Pellets 6 to 8 mm thick and up to 40 mm long fall from a funnel into a level feed tube, and the short passage between them is to be made from two of these pieces. The tube is 42.4 mm outside, with an inlet 68 mm long and 32 wide in its top; measured up from the tube's axis, the passage must end flush at 33 mm, in an opening 72.6 by 38.6 mm. It carries only the pellets, in a warm air duct that should not leak into the fuel, and 40,000 pieces are needed a year.

A rectangular passage from two equal pieces suggests an L: one long side and one short side, with a single bend. Two of them, one turned half round, make a box 72 by 38 mm outside. That leaves 0.3 mm all round in the opening, and 69.6 by 35.6 mm clear inside, a little larger than the inlet. The ledges this leaves, 0.8 mm at the ends and 1.8 at the sides, are far narrower than a pellet.

The lower edges follow the tube. The short side is cut to its 42.4 mm round, and the long side reaches down to 11.5 mm above the axis, where its inner edge meets the tube's flank. Both can then be welded to it with little gap, except at the passage's four corners. There the sheet ends 14.4 mm above the axis, which leaves a hole up to 2.8 mm high on the inside. The weld must fill all four, or the duct's air leaks through them into the fuel.

The sheet is 1.2 mm DC01 steel, which welds easily to the tube's wall. Outline and curve are blanked flat, then the piece is folded, tumbled, welded and painted.

CAD program (OpenSCAD, mm):

```openscad
// Throat. Two make the passage from the funnel to the feed tube.

$fn = 96;

WALL = 1.2;
DUCT_TOP = -115;
AUGER_Z = -148;
TUBE_D = 42.4;
THROAT_L = 72;
THROAT_W = 38;

x = THROAT_L / 2;
y = THROAT_W / 2;
start = WALL + 0.2 - x;
bottom = sqrt(pow(TUBE_D / 2, 2) - pow(y - 2 * WALL - 1, 2));
top = DUCT_TOP - AUGER_Z;
skirt_bottom = sqrt(pow(TUBE_D / 2, 2) - pow(y - WALL, 2));

// Quarter bend about the centre of the corner, from angle a to angle b
function bend(r, a, b, steps = $fn / 4) = [
    for (i = [0 : steps])
        let (t = a + (b - a) * i / steps)
        [x - 2 * WALL + r * cos(t), 2 * WALL - y + r * sin(t)]
];

// Bent sheet, with an inside radius of WALL
module sheet() {
    translate([0, 0, bottom])
        linear_extrude(top - bottom)
            polygon(concat(
                [[start, -y]],
                bend(2 * WALL, -90, 0),
                [[x, y], [x - WALL, y]],
                bend(WALL, 0, -90),
                [[start, WALL - y]]
            ));
}

module tube() {
    translate([x, 0, 0])
        rotate([0, 90, 0])
            cylinder(d = TUBE_D, h = 12, center = true, $fn = 192);
}

// down to the tube
module skirt() {
    translate([0, 0, skirt_bottom])
        linear_extrude(TUBE_D / 2 - skirt_bottom)
            translate([start, -y])
                square([x - 2 * WALL - 0.5 - start, WALL]);
}

module throat() {
    difference() {
        sheet();
        tube();
    }
    skirt();
}

throat();
```
